This lower half of a quadcopter's folding arm holds the motor upright and is also a landing leg. Heights are from the ground, lengths from the pivot: it turns on a 3 mm post over a 6 mm shoulder at 17.75 mm and holds a 6 × 15 mm motor 15.7 mm out, front face at 25.2 mm, with two 0.5 mm leads from its tail; the upper half meets it at 19.8 mm with keys 1.32 × 0.5 × 0.8 mm at 5, 7.3 and 9.6 mm, 1.6 mm either side of centre, and a strap whose 1.6 mm wide eye ends at 16.9 mm; a guard's 7.8 mm sleeve, with a bay inboard 3.5 mm wide that reaches 4.9 mm from the motor's axis, slides up to 16.2 mm. Wedges 0.8 mm high with 35° sides, their tops at 17.75 mm, within 4.15 mm of the pivot, must hold it open or folded up to 1.6 N at the motor; it takes 5 N upward and 10 N sideways there, against the stops beside its root, and 800,000 a year are moulded without slides.

A spring, a snap and a leg in one piece call for a tough plastic that bends, so this is moulded PA6. It is symmetric and fits every corner.

The motor drops into a 6.1 mm bore, where four crush ribs at 5.9 mm grip it, and stands on a ledge 10.2 mm up. Below the ledge the stepped foot is hollow, so the leads can turn there and climb a flat duct on the inboard side. Three windows at the can's tail are open downward and need no slide.

The arm's floor is slit round a tongue 2.1 mm wide, whose thickness tapers from 1.6 to 0.9 mm. A bump under its tip has to rise 0.75 mm to pass a wedge, and that holds the arm. The side walls are 1 mm thick, with six pockets for the keys, so that both halves bend together. A 1.4 mm wide barb outboard catches the strap.

CAD program (CadQuery, mm):

```python
"""Arm pod. Lower half of an arm, with the motor's cup and the foot. It is symmetric, and fits all four corners."""

import math
import cadquery as cq

POST_D = 3
POST_PLAY = 0.1
TONGUE_ROOT, TONGUE_W, TONGUE_T, TONGUE_TIP_T, TONGUE_SLIT = 10.8, 2.1, 1.6, 0.9, 0.3
TRACK_IN = 3.2
TRACK_OUT = 4.15
BUMP_H, BUMP_TIP, BUMP_FLANK = 0.8, 0.5, 55
ARM, ARM_W, ARM_WALL, ARM_EDGE = 15.7, 4.7, 0.7, 0.4
ARM_BOTTOM = 17.8
ARM_SEAM = 19.8
CHANNEL_W = TONGUE_W + 2 * TONGUE_SLIT
KEY_XS = (5, 7.3, 9.6)
KEY_SIZE = (1.3, 0.5, 0.8)
POD_R = 3.8
POD_BOTTOM = 7.4
POD_DRAFT = 0.6
STEP_R, STEP_BOTTOM, FOOT_R = 2.85, 3.6, 1.3
LOW_WINDOW_W, LOW_WINDOW_Z = 2.2, 12.1
DUCT_OUT, DUCT_W = 4.7, 3.1
BARB_W, BARB_Z, BARB_OUT = 1.4, 17, 0.55
MOTOR_D = 6
MOTOR_L = 15
MOTOR_TOP = 25.2  # the can's front face
SEAT_PLAY = 0.05
CRUSH, SEAT_RIB_R, SEAT_RIB_L = 0.1, 0.4, 3  # crush ribs grip the can, this much tight


def tan(angle):
    return math.tan(math.radians(angle))


def level(z):
    return cq.Workplane("XY", origin=(0, 0, z))


def beam_half(outside):
    """One half of the arm, from its seam to the height given: root ring and channel."""
    way, high = math.copysign(1, outside - ARM_SEAM), outside - ARM_SEAM
    r = ARM_W / 2
    beam = (
        level(ARM_SEAM)
        .moveTo(0, -r)
        .lineTo(ARM, -r)
        .lineTo(ARM, r)
        .lineTo(0, r)
        .threePointArc((-r, 0), (0, -r))
        .close()
        .extrude(high)
    )
    if way > 0:
        beam = beam.faces(">Z").edges().chamfer(ARM_EDGE)
    depth = high - way * ARM_WALL
    channel = (
        level(ARM_SEAM)
        .center(ARM / 2, 0)
        .rect(ARM, CHANNEL_W)
        .extrude(depth)
        .cut(level(ARM_SEAM).circle(r).extrude(depth))
    )
    return beam.cut(channel)


KEY_PLACES = [(x, s * (CHANNEL_W + KEY_SIZE[1]) / 2) for x in KEY_XS for s in (1, -1)]


def cup_room():
    """Inside of the lower pod: the motor's ribbed seat, the ledge under it, the hollow foot and the leads' duct."""
    ledge, r, low = MOTOR_TOP - MOTOR_L, MOTOR_D / 2 + SEAT_PLAY, STEP_R - ARM_WALL
    room = (
        cq.Workplane("XZ")
        .polyline([
            (0, FOOT_R), (FOOT_R - ARM_WALL - 0.05, FOOT_R), (FOOT_R - ARM_WALL, STEP_BOTTOM + ARM_WALL),
            (low - 0.5, STEP_BOTTOM + ARM_WALL), (low - 0.06, STEP_BOTTOM + ARM_WALL + 0.5), (low, ledge), (r, ledge),
            (r + 0.07, ARM_SEAM - 0.3), (r + 0.17, ARM_SEAM), (0, ARM_SEAM),
        ])
        .close()
        .revolve(360, (0, 0, 0), (0, 1, 0))
    )
    rib = (
        cq.Workplane("XZ")
        .polyline([(0, 0), (SEAT_RIB_R, 0), (SEAT_RIB_R, SEAT_RIB_L), (SEAT_RIB_R / 2, SEAT_RIB_L + 1), (0, SEAT_RIB_L + 1)])
        .close()
        .revolve(360, (0, 0, 0), (0, 1, 0))
        .val()
    )
    ribs = (
        level(ledge)
        .polarArray((MOTOR_D - CRUSH) / 2 + SEAT_RIB_R, 45, 360, 4)
        .eachpoint(lambda loc: rib.moved(loc), True)
    )
    duct_l = DUCT_OUT - ARM_WALL + 0.1
    duct = (
        level(ARM_SEAM)
        .center(-duct_l / 2, 0)
        .rect(duct_l, DUCT_W - 2 * ARM_WALL + 0.2)
        .extrude(POD_BOTTOM + ARM_WALL - ARM_SEAM, taper=POD_DRAFT)
    )
    return room.cut(ribs).union(duct).translate((ARM, 0, 0))


def low_windows():
    """Three windows at the can's tail. They are open downward, so that they need no slide."""
    high = LOW_WINDOW_Z - POD_BOTTOM
    spread = 2 * high * tan(POD_DRAFT)
    return (
        level(POD_BOTTOM)
        .polarArray(POD_R, -90, 180, 3)
        .rect(3 + spread, LOW_WINDOW_W + spread)
        .extrude(high, taper=POD_DRAFT)
        .cut(cq.Workplane(obj=cq.Solid.makeCone(STEP_R, STEP_R + 0.05, high, cq.Vector(0, 0, POD_BOTTOM))))
    )


side = cq.Sketch().polygon([
    (0, 0), (FOOT_R - 0.1, 0), (FOOT_R, STEP_BOTTOM), (STEP_R - 0.05, STEP_BOTTOM), (STEP_R, POD_BOTTOM),
    (POD_R - (ARM_BOTTOM - POD_BOTTOM) * tan(POD_DRAFT), POD_BOTTOM), (POD_R, ARM_BOTTOM), (POD_R, ARM_SEAM), (0, ARM_SEAM), (0, 0),
])
for x, z, radius in ((FOOT_R, 0, 1), (STEP_R, STEP_BOTTOM, 1), (POD_R, POD_BOTTOM, 0.4)):
    side = side.reset().vertices(cq.selectors.NearestToPointSelector((x, z, 0))).fillet(radius)
side = side.reset()

duct = (
    cq.Workplane("XY", origin=(-(DUCT_OUT + 0.1) / 2, 0, ARM_BOTTOM))
    .placeSketch(cq.Sketch().rect(DUCT_OUT + 0.1, DUCT_W + 0.2).vertices().fillet(0.6).reset())
    .extrude(POD_BOTTOM - ARM_BOTTOM, taper=POD_DRAFT)
)
# barb for the cap's strap
barb = (
    cq.Workplane("XZ")
    .polyline([(POD_R - 0.4, BARB_Z), (POD_R + BARB_OUT, BARB_Z), (POD_R + BARB_OUT, ARM_BOTTOM), (POD_R - 0.4, ARM_SEAM - 0.1)])
    .close()
    .extrude(BARB_W / 2, both=True)
)
cup = (
    cq.Workplane("XZ")
    .placeSketch(side)
    .revolve(360, (0, 0, 0), (0, 1, 0))
    .union(duct)
    .cut(low_windows())
    .union(barb)
)

# the tongue's footing
footing = cq.Workplane("XY", origin=(TONGUE_ROOT, 0, ARM_BOTTOM)).box(
    ARM - TONGUE_ROOT, CHANNEL_W, TONGUE_T, centered=(False, True, False)
)
keys = level(ARM_SEAM).pushPoints(KEY_PLACES).rect(*KEY_SIZE[:2]).extrude(-(KEY_SIZE[2] + 0.1))

# the detent's tapered tongue, freed by a slit, and the bump under its tip
slit = (
    cq.Workplane("XY", origin=(TRACK_IN - TONGUE_SLIT, 0, ARM_BOTTOM))
    .box(TONGUE_ROOT - TRACK_IN + TONGUE_SLIT, CHANNEL_W, ARM_WALL, centered=(False, True, False))
    .edges("|Z")
    .fillet(TONGUE_SLIT)
)
tongue = (
    cq.Workplane("XZ")
    .polyline([
        (TRACK_IN, ARM_BOTTOM), (TONGUE_ROOT, ARM_BOTTOM),
        (TONGUE_ROOT, ARM_BOTTOM + TONGUE_T), (TRACK_IN, ARM_BOTTOM + TONGUE_TIP_T),
    ])
    .close()
    .extrude(TONGUE_W / 2, both=True)
)
bump_half = BUMP_TIP / 2 + BUMP_H / tan(BUMP_FLANK)
bump = (
    cq.Workplane("YZ", origin=(TRACK_IN, 0, ARM_BOTTOM))
    .polyline([(-bump_half, 0), (-BUMP_TIP / 2, -BUMP_H), (BUMP_TIP / 2, -BUMP_H), (bump_half, 0)])
    .close()
    .extrude(TRACK_OUT - TRACK_IN)
)

post_r = (POST_D + POST_PLAY) / 2
post = level(ARM_BOTTOM).circle(post_r).extrude(ARM_SEAM - ARM_BOTTOM)
post_lead = cq.Workplane(obj=cq.Solid.makeCone(post_r + 0.25, post_r, 0.25, cq.Vector(0, 0, ARM_BOTTOM)))

arm = (
    beam_half(ARM_BOTTOM)
    .union(cup.translate((ARM, 0, 0)))
    .union(footing)
    .cut(cup_room())
    .cut(keys)
    .cut(slit)
    .union(tongue)
    .union(bump)
    .cut(post)
    .cut(post_lead)
)

result = arm
```
